An actuator's 5:1 planetary gear drives its ball screw through this part, which holds three planet pins and turns the screw with up to 4.8 N m in either direction. With the face towards the planets as datum, the pins stand on a radius of 15.75 mm, 120° apart, and have ends of 5.02 mm, 6 mm long, to be gripped. The screw's journal is 10 mm across and runs from the datum to 13 mm; it carries a 3 × 3 × 10 mm key that stands 1.2 mm proud. The ring gear's teeth leave a circle of 49 mm. From 10 mm behind the datum there is only a 26 mm bore to turn in, and a nut blocks it at 14.4 mm. The space is greased and closed. 120 pieces are made a year.

The loads are small: 4.8 N m over three pins at 15.75 mm is about 100 N each. Position matters more, since the planets share the load only if the pins are true. I turn the carrier from 42CrMo4 bar, bought hardened and tempered, and ream all three holes in one set-up, so no heat treatment can move them afterwards.

The disc is 44 mm across, which clears the ring's teeth and leaves 3.75 mm outside each hole. It is 6 mm thick, the full length of the pins' ends, which are pressed in with 0.02 mm.

A 19 mm hub carries on to 13 mm, so that the key is held over its whole length; it fits inside the 26 mm bore and stops 1.4 mm short of the nut. The keyway leaves 3.1 mm of hub above it. An M3 set screw, between two pins and a quarter turn from the key, keeps the carrier from creeping along the journal.

The part in CadQuery (millimetres):

```python
"""Planet carrier."""

import cadquery as cq

LEAD_IN = 0.5  # chamfer on the outer edges of disc and hub
KEY_LARGE = (3, 10, 1.8)
MODULE = 0.7
SUN_TEETH = 18
PLANET_TEETH = 27
PLANET_PIN_HOLE = 5
PLANET_ORBIT = MODULE * (SUN_TEETH + PLANET_TEETH) / 2
CARRIER_D = 44

# disc, hub and bore
part = (
    cq.Workplane("XY")
    .circle(CARRIER_D / 2)
    .extrude(6)
    .edges("%CIRCLE")
    .chamfer(LEAD_IN)
    .faces(">Z")
    .workplane()
    .circle(19 / 2)
    .extrude(7)
    .faces(">Z")
    .edges()
    .chamfer(LEAD_IN)
    .faces(">Z")
    .workplane()
    .hole(10)
    .edges("%CIRCLE")
    .edges(cq.selectors.RadiusNthSelector(0))
    .chamfer(0.3)
)

# reamed for the planet pins
part = (
    part.copyWorkplane(cq.Workplane("XY"))
    .polarArray(PLANET_ORBIT, 0, 360, 3)
    .circle(PLANET_PIN_HOLE / 2)
    .cutBlind(6)
)

# keyway
part = (
    part.copyWorkplane(cq.Workplane("XY"))
    .rect(KEY_LARGE[0], 6.4, centered=(True, False))
    .cutBlind(13)
)

# tapped through for the set screw
part = (
    part.copyWorkplane(cq.Workplane("YZ", origin=(-CARRIER_D / 2, 0, 3)))
    .circle(3 / 2)
    .cutBlind(CARRIER_D / 2)
)

result = part
```
